Eight M10 cap screws on a 55 mm circle, the first at 22.5°, clamp the cast aluminium floor of a robot's arm, 5 mm thick, to the shoulder reducer, and this piece has to keep their heads from crushing it. It lies in a flat recess 76 mm across with a 32 mm boss in the middle. Each screw pulls with 30 kN, the joint peaks at 459 Nm in both directions, and 300 pieces are needed a year.

A 16 mm head over an 11 mm hole bears on 106 mm², so 30 kN would press on the aluminium with 283 MPa. Loose washers would be limited by the 21 mm between neighbouring screws. One ring under all eight heads uses the whole recess.

It is 74 mm outside and 34 mm inside, 1 mm clear of the recess and the boss all round. Less its holes, it covers about 2630 mm². The eight screws' 240 kN then come to 91 MPa, if the ring spreads them evenly.

It is cut from 3 mm C45 sheet by laser with eight 11 mm holes. The outline is flat, so nothing else has to be formed. Tumbling takes off the burrs, which would otherwise dig into the casting, and the ring is blackened against rust.

The model, in CadQuery:

```python
"""J2 clamp ring. Spreads the load of the output screws' heads over the casting."""

import cadquery as cq

CLEAR = {3: 3.4, 4: 4.5, 5: 5.5, 6: 6.6, 8: 9, 10: 11}
J2_RING = (74, 34, 3)

# strain wave reducer CSG-32-120-2UH, crossed-roller output
out_pcd = 55
out_screw = 10
out_screws = 8

thickness = J2_RING[2]

result = (
    cq.Workplane("XY")
    .circle(J2_RING[0] / 2)
    .circle(J2_RING[1] / 2)
    .polarArray(out_pcd / 2, 22.5, 360, out_screws)
    .circle(CLEAR[out_screw] / 2)
    .extrude(thickness)
)
```
